Six struts meet the wheel drive at this plate, which also closes the top of the drive motor. Datum: plate centre, +y to the rear on the front legs; the rear legs are turned half round.

On top stand six joint yokes with 44 mm square feet (7 mm corner radii), each tapped M10. They sit 128 mm out along arms at 30°, 150° and 270°, 40 mm to either side, square to their arm.

Below, at (0, −63), is an 84 mm square motor housing. Its 82 mm spigot is 8 mm high, and its winding ends 7 mm above the plate's underside. The shaft, 17 mm thick up to its 12 mm tail, runs up through a 12 × 28 × 8 bearing, whose top 2 mm must stand proud to centre a brake held by three M4 on a 22 mm radius, at 30°, 150° and 270°, so that its flat leaves room for the motor cable. A motor cable of 10 mm passes at (0, −35).

Screws from above pass through: M6 on a 66 mm square round the motor, M8 at (±30, 34). An amplifier needs M4 at (±34, 85).

Each strut pushes or pulls up to 4.4 kN. Eight a year.

The yokes' outer corners reach 160 mm from the centre, so the plate is a 330 mm disc. It is 6061-T6, 20 mm thick, laser-cut, then drilled and milled from both sides.

The forces run round the rim and to the drive in the middle. I keep a ring, lands of 36 mm radius round the yokes and a 104 mm bar along y that covers the 84 mm motor. Two windows beside the bar take out most of the rest.

Each yoke sits in a pocket 2 mm deep with 0.2 mm of play, which stops it turning on its single M10 screw. The screw is countersunk from below.

The motor seat is 12 mm deep and clears the winding by 5 mm. The bearing's seat is 6 mm deep from above, so 2 mm of the ring stands up for the brake. Between the two, a 2 mm shoulder with a 24 mm hole supports the bearing. The shaft's hole is cut with the bearing seat, and the motor seat is set from it, which keeps them in line.

CAD program (build123d, mm):

```python
"""Foot plate. A ring with a bar across it; the bar is also the motor's end shield, and holds its upper bearing.

z is measured up from the wheel's axle: the plate's underside is at z = 140, its top at z = 160.
"""

import math
from build123d import *

LEAD_IN = 0.5
CLEARANCE = {3: 3.4, 4: 4.5, 5: 5.5, 6: 6.6, 8: 9, 10: 11}
PITCH = {3: 0.5, 4: 0.7, 5: 0.8, 6: 1, 8: 1.25, 10: 1.5, 12: 1.75}
SUNK_HEAD = 2.24  # times the thread, ISO 10642
ARMS = (90, 210, 330)
LOW_R, LOW_PAIR = 128, 80
SEAT_DEPTH, SEAT_PLAY = 2, 0.2
BASE_W = 44
BASE_CORNER = 7
FOOT_D, FOOT_T, FOOT_Z = 330, 20, 140
FOOT_RING, FOOT_BAR, SEAT_LAND, FOOT_CORNER = 280, 104, 36, 9
WORM_Y = -63
SHAFT_TAIL = 12
SHAFT_HOLE = 24
TOP_BEARING, TOP_BEARING_SEAT = (SHAFT_TAIL, 28, 8), 6  # 6001
MOTOR_PITCH = 66
MOTOR_SPIGOT = (82, 8)
MOTOR_POCKET = 12
WHEEL_BRAKE_SCREW_AT = 22
POST_Y = 34
POST_PITCH = 60
AMPLIFIER_THREAD = 10
WHEEL_LEAD_HOLE, WHEEL_LEAD_AT = 14, (0, -35)
AMPLIFIER, AMPLIFIER_Y = (56, 36, 22), 85
FOOT_TOP = FOOT_Z + FOOT_T
TOP_BEARING_AT = FOOT_TOP - TOP_BEARING_SEAT
FOOT_FLANGE = 12
UP = (Align.CENTER, Align.CENTER, Align.MIN)
DOWN = (Align.CENTER, Align.CENTER, Align.MAX)


def turned(x, y, angle):
    c, s = math.cos(math.radians(angle)), math.sin(math.radians(angle))
    return (x * c - y * s, x * s + y * c)


def corners(width, depth, at=(0, 0)):
    return [(at[0] + i * width / 2, at[1] + k * depth / 2) for i, k in ((1, 1), (-1, 1), (-1, -1), (1, -1))]


def seats(radius, pair, turn=0):
    """The six cardan seats of a plate as (x, y, angle of their arm)."""
    return [(*turned(radius, side * pair / 2, arm + turn), arm + turn) for arm in ARMS for side in (-1, 1)]


LOW_SEATS = seats(LOW_R, LOW_PAIR, 60)
MOTOR_SCREWS = corners(MOTOR_PITCH, MOTOR_PITCH, (0, WORM_Y))
POST_SCREWS = [(POST_PITCH / 2, POST_Y), (-POST_PITCH / 2, POST_Y)]
WHEEL_BRAKE_SCREWS = [turned(WHEEL_BRAKE_SCREW_AT, 0, arm + 60) for arm in ARMS]


def half_section(*points):
    """Half of a round piece's section, from (diameter, z) corners, to be revolved about Z."""
    with BuildSketch(Plane.XZ) as section:
        Polygon(*[(d / 2, z) for d, z in points], align=None)
    return section.sketch.faces()[0]


def add_round(d, z0, z1, at=((0, 0),), mode=Mode.ADD):
    with Locations(*[(x, y, min(z0, z1)) for x, y in at]):
        Cylinder(d / 2, abs(z1 - z0), align=UP, mode=mode)


def cut_round(d, z0, z1, at=((0, 0),)):
    add_round(d, z0, z1, at, Mode.SUBTRACT)


def cut_seat(d, mouth, floor, at=(0, 0)):
    """A bore along Z with a lead-in at its mouth."""
    way = math.copysign(LEAD_IN, floor - mouth)
    section = half_section((0, mouth), (d + 2 * LEAD_IN, mouth), (d, mouth + way), (d, floor), (0, floor))
    revolve(Pos(*at) * section, Axis((*at, 0), (0, 0, 1)), mode=Mode.SUBTRACT)


def cut_tapped(d, depth, places):
    """Blind tapped holes into the faces at places, the tap drill running three pitches deeper."""
    with Locations(*places):
        Cylinder(d / 2, depth, align=DOWN, mode=Mode.SUBTRACT)
        Cylinder((d - PITCH[d]) / 2, depth + 3 * PITCH[d], align=DOWN, mode=Mode.SUBTRACT)


def yoke_seats(places, z=0):
    """The outlines of the pockets that locate and clock the base yokes."""
    with BuildSketch(Plane.XY.offset(z)) as pockets:
        with Locations(*[Location((x, y), angle) for x, y, angle in places]):
            RectangleRounded(BASE_W + SEAT_PLAY, BASE_W + SEAT_PLAY, BASE_CORNER)
    return pockets.sketch


def foot_windows():
    with BuildSketch() as windows:
        Circle(FOOT_RING / 2)
        Rectangle(FOOT_BAR, FOOT_D, mode=Mode.SUBTRACT)
        with Locations(*[(x, y) for x, y, _ in LOW_SEATS]):
            Circle(SEAT_LAND, mode=Mode.SUBTRACT)
    with BuildSketch() as largest:
        add(windows.sketch.faces().sort_by(SortBy.AREA)[-2:])
        offset(amount=-FOOT_CORNER)
        offset(amount=FOOT_CORNER)
    return largest.sketch


def flange_screws(size, at=(0, 0)):
    """Of a unit with a flange on each side."""
    return [(at[0] + side * (size[0] + FOOT_FLANGE) / 2, at[1]) for side in (-1, 1)]


with BuildPart() as plate:
    add_round(FOOT_D, FOOT_Z, FOOT_TOP)
    extrude(Pos(0, 0, FOOT_Z) * foot_windows(), amount=FOOT_T, dir=(0, 0, 1), mode=Mode.SUBTRACT)
    extrude(yoke_seats(LOW_SEATS, FOOT_TOP), amount=-SEAT_DEPTH, mode=Mode.SUBTRACT)
    with Locations(*[Pos(x, y, FOOT_Z) * Rot(180, 0, 0) for x, y, _ in LOW_SEATS]):
        CounterSinkHole(CLEARANCE[10] / 2, SUNK_HEAD * 5, FOOT_T, 90)
    cut_seat(MOTOR_SPIGOT[0], FOOT_Z, FOOT_Z + MOTOR_POCKET, (0, WORM_Y))
    cut_round(SHAFT_HOLE, FOOT_Z, FOOT_TOP, [(0, WORM_Y)])
    cut_seat(TOP_BEARING[1], FOOT_TOP, TOP_BEARING_AT, (0, WORM_Y))
    cut_round(WHEEL_LEAD_HOLE, FOOT_Z, FOOT_TOP, [WHEEL_LEAD_AT])
    cut_round(4, FOOT_Z, FOOT_TOP, [(x, y + WORM_Y) for x, y in WHEEL_BRAKE_SCREWS])  # M4
    cut_tapped(4, AMPLIFIER_THREAD, [Pos(x, y, FOOT_TOP) for x, y in flange_screws(AMPLIFIER, (0, AMPLIFIER_Y))])
    cut_round(CLEARANCE[6], FOOT_Z, FOOT_TOP, MOTOR_SCREWS)
    cut_round(CLEARANCE[8], FOOT_Z, FOOT_TOP, POST_SCREWS)

result = plate.part
```
